A frameless servo motor drives a robot joint through a toothed belt. Its rotor, bearings and pulley need a common shaft.

All positions are from the motor's mounting face, positive into the motor.
- Bearings 6003 (17 × 35 × 10) from 2 to 12 and from 76 to 86; inner rings pressed on from the ends.
- Rotor: bore 24, length 44, from 22 to 66, bonded.
- Pulley: bore 14, from −38 to −10, with a keyway for a 5 × 5 × 20 key and a set screw on the key. It is fitted after the bearings.
- Encoder magnet, 6 across, glued to the inner end at 88.
- Torque 7 N m at peak, both ways; belt pull up to 600 N at −24; 4,830 rpm.
- 400 a year.

Everything slides on from an end, so the diameters step up toward the middle: 14 at the pulley, 17 at the bearings, 22 at the collars and 24 at the rotor. A shoulder of 28 beside the rotor sets its position while the adhesive cures, and the 22 collars stop the inner rings at 12 and 76.

The belt hangs outside the front bearing. With 600 N at 31 mm from the bearing's middle, the 17 mm seat sees about 39 MPa in bending, before notch effects. C45 carries that without hardening.

The shaft is turned between collet and centre, and its bearing seats are ground to 17.01 for a light press. The rotor seat is 0.05 under the bore, for the adhesive. The pulley seat is 0.02 under, so the pulley comes off for new bearings; a new belt slips over its flange once the motor is lifted out. The keyseat is milled 3 deep, which leaves 2 mm of key for the pulley.

The model, in OpenSCAD:

```openscad
// Medium rotor shaft.

$fn = 96;

BOND = 0.05;  // play of a bonded seat

// belt and small pulley
belt_width = 25;
belt_bore = 14;
key = [5, 20];  // width, length
keyseat = 3;

// motor
front = 12;
shield = 10;
winding = 8;
air = 2;
rotor_bore = 24;
bearing_bore = 17;
collar_d = 22;
stack = 44;
plate_t = 8;

// heights in the motor's frame
belt_z = -plate_t - 3.5 - belt_width;
stack_z = front + air + winding;
case_h = stack_z + stack + winding + air + 3;
top = case_h + shield;
end = top - 1;

// bottom and top of the small pulley
low = belt_z - 1.5;
high = belt_z + belt_width + 1.5;

// radii of the shaft
pulley = (belt_bore - 0.02) / 2;
seat = (bearing_bore + 0.01) / 2;
collar = collar_d / 2;
rotor = (rotor_bore - BOND) / 2;

eps = 0.01;

function toward(a, b, distance) =
    let (here = [a[0], a[1]], way = [b[0], b[1]] - here)
    here + way / norm(way) * distance;

// An outline of (r, z); a third number chamfers that corner.
function chamfered(corners) =
    let (n = len(corners))
    [for (k = [0 : n - 1])
        let (corner = corners[k])
        each len(corner) > 2
            ? [toward(corner, corners[(k + n - 1) % n], corner[2]),
               toward(corner, corners[(k + 1) % n], corner[2])]
            : [corner]];

module rotor_shaft_section() {
    polygon(chamfered([
        [0, low],
        [pulley, low, 0.5],
        [pulley, high],
        [seat, high, 0.3],
        [seat, front],
        [collar, front],
        [collar, stack_z - 3],
        [rotor + 2, stack_z - 3, 0.3],
        [rotor + 2, stack_z],
        [rotor, stack_z],
        [rotor, stack_z + stack, 0.3],
        [collar, stack_z + stack],
        [collar, case_h - 3],
        [seat, case_h - 3],
        [seat, end, 0.5],
        [0, end]
    ]));
}

// The seat for the small pulley's key (DIN 6885), along the shaft.
module key_slot() {
    width = key[0];
    length = key[1];
    translate([belt_bore / 2 - keyseat, 0, (low + high) / 2])
        rotate([0, 90, 0])
            hull()
                for (side = [-1, 1])
                    translate([side * (length - width) / 2, 0, 0])
                        cylinder(d = width, h = width + eps);
}

module rotor_shaft() {
    difference() {
        rotate_extrude() rotor_shaft_section();
        key_slot();
    }
}

rotor_shaft();
```
